This is the tank of a bench vacuum manifold that collects 24 samples in test tubes. The user must see the liquid. Heights count from the tank's underside, y from its centre to the rear.

- **Tray:** pocket 289 x 129 mm, 16 mm deep.
- **Lid:** loose, sealed on the rim by foam. Its channel is 292 x 132 mm outside, follows your inside with 1 mm play, and must seat one way round only. Its underside hangs 3 mm below the rim.
- **Rack:** 252 x 92 mm base on the floor, corners R4 in front, R14 behind, lower edge rounded R3. A notch at its front right, 8.5 mm in from the end and 26.5 mm from the front, passes the outlet's head, which stands 7.5 mm into the tank. Tubes reach 154 mm above the floor.
- **Outlet:** right end wall, y = -33, height 28. A 12.8 mm sleeve passes through 12.5 mm of wall. An 18 mm flange inside and a 21 mm collar outside need flat wall.

Rated vacuum is 80 kPa; 100 kPa by mistake must not break it, with the lid pressing at 3.8 kN. 5 to 40 °C, solvents including dichloromethane, washed by hand. 500 a year.

The tank must be clear, bear vacuum and survive dichloromethane, which rules out acrylic and polycarbonate. I press it in one piece from soda-lime glass, so no glued joint meets solvent. Pressing needs draft: 290 x 130 mm at the rim becomes 287 x 127 at the base, which enters the tray.

With all edges held, a long wall 15 mm thick sees 0.468 x 0.1 x 162² / 15² = 5.5 MPa at 100 kPa. The free rim raises that, so it must be tested. A 10 mm wall would more than double it. The end walls span only 100 mm, so panels sunk 2.5 mm can leave the 12.5 mm that the outlet needs.

The 162 mm depth leaves 5 mm between tubes and lid. Inside corners are R8 in front and R18 behind, so a reversed lid lands on glass.

The rim is ground flat for the foam. The 13 mm outlet is core-drilled 16 mm above the floor, where the flange clears the 6 mm floor fillet by 1 mm.

The model, in build123d:

```python
"""Chamber."""

from math import cos, radians, sin, tan
from build123d import *

EDGE, ROUND = 0.5, 2  # broken and rounded edges
TRAY_FLOOR = 6
GLASS_L, GLASS_W, GLASS_H, GLASS_R = 290, 130, 174, 4
WALL, FLOOR_T, FLOOR_R, DRAFT, RIM_EDGE = 15, 12, 6, 0.5, 0.8
ROOM_L, ROOM_W = GLASS_L - 2 * WALL, GLASS_W - 2 * WALL
FRONT_R, REAR_R = 8, 18  # the rounder rear corners let the lid down one way round only
PANEL_W, PANEL_DEPTH, PANEL_Y = 53, 2.5, 30.5
OUTLET_Y, OUTLET_Z, OUTLET_D = -33, 34, 13
RIM_Z = TRAY_FLOOR + GLASS_H
PANEL_T = WALL - PANEL_DEPTH
OUTLET = Plane((GLASS_L / 2 - PANEL_DEPTH - (RIM_Z - OUTLET_Z) * tan(radians(DRAFT)), OUTLET_Y, OUTLET_Z - TRAY_FLOOR),
               x_dir=(0, 1, 0), z_dir=(cos(radians(DRAFT)), 0, -sin(radians(DRAFT))))


def corners(length, width, front_r, rear_r, grow=0):
    """A centred rectangle as (x, y, radius), clockwise from the rear right."""
    x, y = length / 2 + grow, width / 2 + grow
    return [(x, y, rear_r + grow), (x, -y, front_r + grow), (-x, -y, front_r + grow), (-x, y, rear_r + grow)]


def rounded(points):
    with BuildSketch() as outline:
        Polygon(*[(x, y) for x, y, _ in points[::-1]], align=None)
        for x, y, r in points:
            fillet(outline.vertices().sort_by_distance((x, y, 0))[0], r)
    return outline.sketch


def glass_outline():
    with BuildSketch() as outline:
        RectangleRounded(GLASS_L, GLASS_W, GLASS_R)
        with GridLocations(GLASS_L + 2 * PANEL_DEPTH, 2 * PANEL_Y, 2, 2):
            SlotOverall(PANEL_W, 4 * PANEL_DEPTH, rotation=90, mode=Mode.SUBTRACT)
        fillet([v for v in outline.vertices() if abs(abs(v.X) - GLASS_L / 2) < 0.01 and abs(v.Y) < PANEL_Y + PANEL_W / 2], GLASS_R)
    return outline.sketch


def make_pressing():
    """The chamber before its outlet is drilled."""
    with BuildPart() as glass:
        with BuildSketch(Plane.XY.offset(GLASS_H)):
            add(glass_outline())
        extrude(amount=-GLASS_H)
        draft(glass.faces().filter_by(lambda f: abs(f.normal_at().Z) < 0.5), Plane.XY.offset(GLASS_H), -DRAFT)
        fillet(glass.edges().group_by(Axis.Z)[0], ROUND)
        with BuildPart(mode=Mode.SUBTRACT) as room:
            with BuildSketch(Plane.XY.offset(GLASS_H)):
                add(rounded(corners(ROOM_L, ROOM_W, FRONT_R, REAR_R)))
            extrude(amount=FLOOR_T - GLASS_H)
            draft(room.faces().filter_by(lambda f: abs(f.normal_at().Z) < 0.5), Plane.XY.offset(GLASS_H), -DRAFT)
            fillet(room.edges().group_by(Axis.Z)[0], FLOOR_R)
        chamfer(glass.edges().group_by(Axis.Z)[-1], RIM_EDGE)
    return glass.part


with BuildPart() as chamber:
    add(make_pressing())
    with Locations(OUTLET, OUTLET.offset(-PANEL_T).reverse()):
        CounterSinkHole(OUTLET_D / 2, OUTLET_D / 2 + EDGE, PANEL_T, 90)

result = chamber.part
```
